An upright ball screw slide needs a guard over its running parts, fitted between two end plates 360 mm apart that have M3 clearance holes 47 mm each side of the centre plane and 79 mm above the slide's mounting face. Measured from that plane and face, the carriage moving inside reaches 66 high out to ±45 and 59 high beyond that, then passes out sideways and rises in two ears whose inner faces stand at ±57.5; a tool plate sweeps past at 90. The guard carries only its own weight and a knock by hand, in clean, dry factory air, and 600 are needed a year.

The carriage's arms pass out at both sides, so the guard can be held only at its ends. It must therefore span 360 mm by its own stiffness. A 2.5 mm wall in a roof shape with two side skirts does that, and as one section from end to end it suits extrusion in 6063.

It is 111 mm wide, which leaves 2 mm to each ear. The skirts end at 60, 1 mm above the carriage's arms, and the flat crown at 87 stays 3 mm below the tool plate.

The screws need metal at the ends, so two 7 mm bosses run along the inside under the eaves. Each has a 2.5 mm port, tapped M3 for 10 mm at both ends. A 1.3 mm slit opens each port downwards, so the die needs no closed hollow. After sawing, only the ends are milled and tapped, and the piece is anodised.

The model, in build123d:

```python
"""Z cover."""

import math
from build123d import *

PITCH = {3: 0.5, 4: 0.7, 5: 0.8, 6: 1}
STROKE = {"X": 200, "Z": 100}
DEAD_LENGTH = 260  # of a base, beyond its stroke
LENGTH = {axis: stroke + DEAD_LENGTH for axis, stroke in STROKE.items()}  # of base and cover
HEIGHT, CROWN_X = 87, 29
COVER_X, COVER_EAVES, COVER_HEM = 55.5, 81, 60
COVER_WALL = 2.5
PORT_X, PORT_Z = 47, 79  # M3 screw ports
PORT_BOSS, PORT_SLIT, PORT_THREAD = 7, 1.3, 10
FORE = (0, -1, 0)
AFT = (0, 1, 0)
SIDES = (-1, 1)


def mirrored(half):
    return half + [(-x, z, r) for x, z, r in reversed(half)]


def cover_section():
    pitch = math.atan2(HEIGHT - COVER_EAVES, COVER_X - CROWN_X)
    inner = COVER_X - COVER_WALL
    under = COVER_EAVES + COVER_WALL * (math.tan(pitch) - 1 / math.cos(pitch))
    half = [(CROWN_X, HEIGHT, 15), (COVER_X, COVER_EAVES, 4), (COVER_X, COVER_HEM, 0.8), (inner, COVER_HEM, 0.8),
            (inner, under, 1.5), (CROWN_X - COVER_WALL * math.tan(pitch / 2), HEIGHT - COVER_WALL, 15 - COVER_WALL)]
    return mirrored(half)


def outline(corners):
    """A sketch through the corners, each rounded to its radius."""
    with BuildSketch(mode=Mode.PRIVATE) as sketch:
        Polygon(*[corner[:2] for corner in corners], align=None)
        for radius in sorted({r for _, _, r in corners if r}):
            spots = [corner[:2] for corner in corners if corner[2] == radius]
            fillet([v for v in sketch.vertices() if any(math.dist((v.X, v.Y), spot) < 1e-6 for spot in spots)], radius)
    return sketch.sketch


def cover_sketch():
    """The cover's section with its two open screw ports."""
    with BuildSketch(mode=Mode.PRIVATE) as sketch:
        add(outline(cover_section()))
        ports = [(s * PORT_X, PORT_Z) for s in SIDES]
        with Locations(*ports):
            Circle(PORT_BOSS / 2)
        fillet([v for v in sketch.vertices() if any(abs(math.dist((v.X, v.Y), port) - PORT_BOSS / 2) < 1e-6 for port in ports)
                and v.Y > PORT_Z + 0.01], 0.5)
        with Locations(*ports):
            Circle((3 - PITCH[3]) / 2, mode=Mode.SUBTRACT)
            Rectangle(PORT_SLIT, PORT_BOSS, align=(Align.CENTER, Align.MAX), mode=Mode.SUBTRACT)
    return sketch.sketch


def pair(x, y, z):
    return [(s * x, y, z) for s in SIDES]


def facing(places, out):
    return Locations(*[Plane(place, z_dir=out).location for place in places])


def plain(places, out, d, depth):
    with facing(places, out):
        Hole(d / 2, depth)


axis = "Z"

with BuildPart() as part:
    extrude(Plane.XZ * cover_sketch(), amount=LENGTH[axis], dir=AFT)
    plain(pair(PORT_X, 0, PORT_Z), FORE, 3, PORT_THREAD)
    plain(pair(PORT_X, LENGTH[axis], PORT_Z), AFT, 3, PORT_THREAD)

result = part.part
```
